Please design the cooling fan of a belt-driven alternator. It sits on a 17 mm shaft, clamped by the pulley nut between the pulley's hub and a spacer 21.5 mm across. Datum is the hub's end face; distances run toward the housing. The pulley's rim, 68 mm across, turns with the fan and ends 1.5 mm short of the datum.

A 4 mm wide key stands up to radius 10 mm and runs out within the first millimetre, so the clamp must carry the torque. The housing's face is 17.2 mm away, with air windows from radius 24.5 to 50 mm. Screw heads fill radius 21 to 30 from 13.1 mm onward, and bolt heads start at radius 54.9 from 12.5 mm onward. Keep 2 mm from everything fixed.

The fan must draw air out of the windows and throw it outward. It turns one way only, counter-clockwise seen from the housing, at up to 6,600 rpm, with 7,920 in overspeed. 30,000 a year.

At this volume a one-piece stamping beats anything assembled. The fan is 1 mm DC01 sheet: a die blanks a star, a second one turns all eleven blades up at one stroke, and zinc protects it.

The blades stand toward the windows and end 12.5 mm from the datum, which leaves 4.7 mm to the housing. Above their bends they start outside radius 34 mm, clear of the screw heads, and end at 48.3 mm, well inside the bolt heads.

Each blade is straight and stands off-centre, its outer face 31.3 mm from the axis. It therefore leans back against the direction of rotation, by about 40° from the radius at its tip. A sloping heel leads the air in.

Speed tries to fling the blades open at their bends. A pressed bead, 0.4 mm high, runs from each petal round the bend into the blade and stiffens it. Rounded notches separate neighbouring blades. The bore is 17.1 mm, with a 4.2 mm slot that passes the key.

The model, in build123d:

```python
"""Fan."""

import math
from build123d import *

FRONT_BEARING = (17, 40, 12)
KEY_WIDTH = 4
KEYWAY_TO = 10.3
BLADES = 11
FAN_D = 96
FAN_T = 1
BLADE_OFFSET, BLADE_TIP, BLADE_HEIGHT, BLADE_BEND = 31.3, 36.8, 12.5, 4  # the bend's outer radius
HEEL_ROOT, HEEL_FOOT, HEEL_TOP, HEEL_ROUND = 15, 1.5, 20, 4
PETAL_ANGLE, PETAL_ROUND, NOTCH_R, NOTCH_ARC, NOTCH_ROUND = 35.5, 1.2, 30, 7, 1.5
BEAD_ALONG, BEAD_FROM, BEAD_R, BEAD_CREST, BEAD_FLANK, BEAD_HEIGHT = 24, 22, 2.8, 2.2, 1.2, 0.4
BLADE_PITCH = 360 / BLADES


def tan(degrees):
    return math.tan(math.radians(degrees))


def polar(radius, angle):
    return radius * math.cos(math.radians(angle)), radius * math.sin(math.radians(angle))


def across(station, angle=0):
    """The plane square to the shaft at a station, with its x toward the angle."""
    return Plane((0, 0, station), x_dir=(*polar(1, angle), 0), z_dir=(0, 0, 1))


def along(angle):
    """The plane through the shaft's axis: x is the radius toward the angle, y the station."""
    return Plane((0, 0, 0), x_dir=(*polar(1, angle), 0), z_dir=(*polar(1, angle - 90), 0))


def outline(corners, plane=Plane.XZ):
    """A closed sketch through corners (x, y); a third number rounds that corner."""
    with BuildSketch(plane) as sketch:
        area = sum(a[0] * b[1] - a[1] * b[0] for a, b in zip(corners, corners[1:] + corners[:1]))
        Polygon(*[c[:2] for c in (corners if area > 0 else corners[::-1])], align=None)
        for x, y, radius in (c for c in corners if len(c) == 3):
            fillet(sketch.vertices().sort_by_distance((x, y, 0))[0], radius)
    return sketch.sketch


def round_the_fan(corners):
    """The corners of one blade, repeated for each."""
    return [(*polar(math.hypot(x, y), math.degrees(math.atan2(y, x)) - k * BLADE_PITCH), *radius) for k in range(BLADES) for x, y, *radius in corners]


def fan_notch():
    """The two corners of the notch at a blade's heel."""
    return [(*polar(NOTCH_R, PETAL_ANGLE + BLADE_PITCH - arc), NOTCH_ROUND) for arc in (0, NOTCH_ARC)]


def fan_sector(inset, top=BLADE_HEIGHT):
    """The solid from notch to notch whose surface is the outside of a petal and its blade, or lies an inset within it."""
    wall, start = BLADE_OFFSET - inset, PETAL_ANGLE - NOTCH_ARC / 2

    # A stiffening bead rises from the petal, runs round the bend and fades into the blade
    with BuildPart() as bead:
        crest, side = inset - BEAD_HEIGHT, wall - 0.1
        extrude(outline([(BEAD_FROM + inset, crest, BEAD_R - inset), (side, crest, BEAD_R - inset), (side, 2 * BEAD_R), (BEAD_FROM + inset, 2 * BEAD_R)],
                        Plane.YZ.offset(BEAD_ALONG)), BEAD_CREST / 2 + BEAD_FLANK - inset * tan(45 / 2), both=True)
        chamfer(bead.faces().filter_by(Plane.YZ).edges(), BEAD_FLANK)
    with BuildPart() as part:
        extrude(outline([(0, inset), (wall, inset, BLADE_BEND - inset), (wall, top), (0, top)], Plane.YZ), FAN_D / 2)
        split(bisect_by=along(start), keep=Keep.BOTTOM)
        split(bisect_by=along(start + BLADE_PITCH))
        add(bead.part)
    return part.part


def fan_heel():
    """The room beside the sloping inner edge of a blade."""
    high = BLADE_HEIGHT + FAN_T
    with BuildPart() as part:
        extrude(outline([(0, HEEL_FOOT), (HEEL_ROOT, HEEL_FOOT), (HEEL_TOP, BLADE_HEIGHT, HEEL_ROUND), (BLADE_TIP + FAN_T, BLADE_HEIGHT), (BLADE_TIP + FAN_T, high), (0, high)],
                        Plane.XZ.offset(-BLADE_OFFSET)), BLADE_BEND, both=True)
    return part.part


beyond = BLADE_OFFSET + FAN_T
petal = [*fan_notch(), (HEEL_ROOT + FAN_T, beyond), (BLADE_TIP, beyond), (BLADE_TIP, BLADE_OFFSET - FAN_T, PETAL_ROUND), (*polar(FAN_D / 2, PETAL_ANGLE), PETAL_ROUND)]
with BuildPart() as blade:
    add(fan_sector(0))
    add([fan_sector(FAN_T), fan_heel()], mode=Mode.SUBTRACT)
    extrude(outline(round_the_fan(petal), across(-FAN_T)), 2 * BLADE_HEIGHT, mode=Mode.INTERSECT)
with BuildPart() as part:
    add([blade.part.transformed(rotate=(0, 0, k * BLADE_PITCH)) for k in range(BLADES)])
    with BuildSketch():
        Circle(FRONT_BEARING[0] / 2 + 0.05)
        RectangleRounded(KEYWAY_TO, KEY_WIDTH + 0.2, 0.5, align=(Align.MIN, Align.CENTER))
    extrude(amount=FAN_T, mode=Mode.SUBTRACT)

result = part.part
```
